- Brings the angle of a robot joint's output flange to a magnetic sensor behind the motor.
- Datum: the flange's front face; distances run rearward.
- Flange: a 2 mm H7 seat from 1.5 to 4.0 mm, with a 1.55 mm hole through to the front. The shaft goes in from the rear and must come out again for service.
- Two hollow gear shafts turn around it from 7.5 to 36.9 mm, bore 2.7 mm, at up to 2,880 rpm. It mustn't touch them.
- Magnet: 5 mm across, 1 mm bore, 1.5 mm long, brittle, ending at 38.8 mm. It must run on the axis.
- Load: the magnet's weight; the output turns at up to 80 rpm.
- Greased at the front, dry at the rear.
- Quantity: 3,000 a year.

A slim shaft held at one end has to be straight, so it is turned at both ends from stainless 303 rod and then ground centreless. The 2.02 mm body is 0.02 mm tight in its seat and 0.34 mm clear of the gear shafts all round.

The 1.5 mm nose fills the hole in the flange and ends flush with its face. It gives a punch something to push when the shaft has to come out. At the other end a 0.98 mm tail centres the magnet. The step in front of the tail takes a hollow punch, so the shaft is pressed home before the brittle magnet is bonded on. Overall length is 38.8 mm, which puts the end of the tail level with the end of the magnet.

CAD program (CadQuery, mm):

```python
"""Sensing shaft. Brings the flange's angle to the board; its tail centres the magnet."""

import cadquery as cq

LEAD_IN = 0.3
PRESS = 0.02  # interference on the diameter
CLOSE = 0.02
FINE_LEAD_IN = 0.15
FLANGE_PROUD = 0.9
NOSE_D = 1.5
OUTPUT_FACE, INPUT_FACE = 8, 3
WASHER_T = 0.2
END_PLAY = 0.05
SUN_WASHER_T = 0.5
SUN_WASHER_SUNK = 0.3
MAIN_W = 5
LIP_T = 1.4
MAIN_SETBACK = 0.1
CAGE_PLATE_T = 2.5
POST_H = OUTPUT_FACE + 2 * (WASHER_T + END_PLAY)
CARRIER_T = 2.8
THRUST_PLATE_T = 0.3
SENSING_SEAT_D = 2
SENSING_D, TAIL_D = SENSING_SEAT_D + PRESS, 1  # u6 in H7
PARTITION_T = 1.2
STACK = 8
END_TURN = 1.3
END_TURN_GAP = 0.6
WEB_T = 0.9
WEB_GAP = 0.4
OUTPUT_MAGNET_T = 1.5
FLANGE_AT = -FLANGE_PROUD
RING_AT = LIP_T
FRONT_MAIN_AT = RING_AT + MAIN_SETBACK
CAGE_AT = FRONT_MAIN_AT + MAIN_W
REAR_MAIN_AT = CAGE_AT + POST_H
CAGE_PLATE_END = REAR_MAIN_AT + CAGE_PLATE_T
SUN_WASHER_AT = CAGE_PLATE_END - SUN_WASHER_SUNK
CARRIER_AT = SUN_WASHER_AT + SUN_WASHER_T + 2 * END_PLAY
INPUT_PLANET_AT = CARRIER_AT + CARRIER_T + WASHER_T + END_PLAY
THRUST_PLATE_AT = INPUT_PLANET_AT + INPUT_FACE + END_PLAY
PARTITION_AT = THRUST_PLATE_AT + THRUST_PLATE_T
STACK_AT = PARTITION_AT + PARTITION_T + END_TURN_GAP + END_TURN
WEB_AT = STACK_AT + STACK + END_TURN + WEB_GAP
BELL_END = WEB_AT + WEB_T
SENSING_L = BELL_END - FLANGE_AT


def turned(outline):
    """The section of a turned piece, from its (diameter, z) corners."""
    return cq.Workplane("XZ").polyline([(d / 2, z) for d, z in outline]).close()


NOSE_L = OUTPUT_MAGNET_T
SENSING_OUTSIDE = [
    (NOSE_D, 0), (NOSE_D, NOSE_L), (SENSING_D - FINE_LEAD_IN, NOSE_L), (SENSING_D, NOSE_L + LEAD_IN),
    (SENSING_D, SENSING_L - NOSE_L), (TAIL_D - CLOSE, SENSING_L - NOSE_L), (TAIL_D - CLOSE, SENSING_L)]

shaft = turned([(0, 0), *SENSING_OUTSIDE, (0, SENSING_L)]).revolve(360, (0, 0, 0), (0, 1, 0))

result = shaft
```
